Design the top plate of a classroom balancing robot, which closes the electronics bay, lets pupils look in and carries up to 0.5 kg. Measured from its centre, with y to the rear, it rests on four M3 pillars at (±66, ±29) and steadies an upright front plate by a tab 10 x 3 mm at (0, -35.5). Four thin wires rise through it at y = 16.5, between x = -8.5 and -4, and drop again into a row of sockets below at y = 24.13, which pupils must be able to re-plug from x = -17 to 11; 3,000 a year.

Half a kilo in the middle of a 132 mm span gives 4.9 x 132 / 4 = 162 N mm. Clear cast acrylic 3 mm thick is enough: at the centre line the two slots leave 61.6 mm of width, so the stress is 1.8 MPa. Laser cutting makes the whole part in one pass.

The outline is 142 x 78 mm with 8 mm corners, which puts the centres of the pillar holes 5 mm from the ends and 10 mm from the sides. One slot, 40 x 13 mm and centred at y = 21, takes the rising wires and the socket row together, and reaches at least 3 mm past the places to be re-plugged at either end. Its corners are rounded to 1 mm against cracking.

The front slot is 10.4 x 3.4 mm, so the tab drops in with 0.4 mm of play while the four 3.4 mm screw holes are being lined up.

CAD program (CadQuery, mm):

```python
"""Upper deck."""

import cadquery as cq

LOWER_W = 78
UPPER_T, UPPER_L, UPPER_W, UPPER_CORNER = 3, 142, LOWER_W, 8
WINDOW_CORNER = 1
JUMPER_SLOT_L, JUMPER_SLOT_W, JUMPER_SLOT_Y = 40, 13, 21
TALL_X = 66
TALL_Y = 29
PLATE_T = 3
PLATE_Y = -37
TAB_W = 10
TAB_PLAY = 0.4
M3_CLEAR = 3.4
TALL_PLACES = [(x, y) for x in (-TALL_X, TALL_X) for y in (-TALL_Y, TALL_Y)]

jumper_slot = (
    cq.Workplane("XY")
    .box(JUMPER_SLOT_L, JUMPER_SLOT_W, UPPER_T, centered=(True, True, False))
    .edges("|Z")
    .fillet(WINDOW_CORNER)
    .translate((0, JUMPER_SLOT_Y, 0))
)

deck = (
    cq.Workplane("XY")
    .box(UPPER_L, UPPER_W, UPPER_T, centered=(True, True, False))
    .edges("|Z")
    .fillet(UPPER_CORNER)
    .cut(jumper_slot)
    .faces(">Z")
    .workplane(origin=(0, 0, UPPER_T))
    .moveTo(0, PLATE_Y + PLATE_T / 2)
    .rect(TAB_W + TAB_PLAY, PLATE_T + TAB_PLAY)
    .cutThruAll()
    .faces(">Z")
    .workplane(origin=(0, 0, UPPER_T))
    .pushPoints(TALL_PLACES)
    .hole(M3_CLEAR)
)

result = deck
```
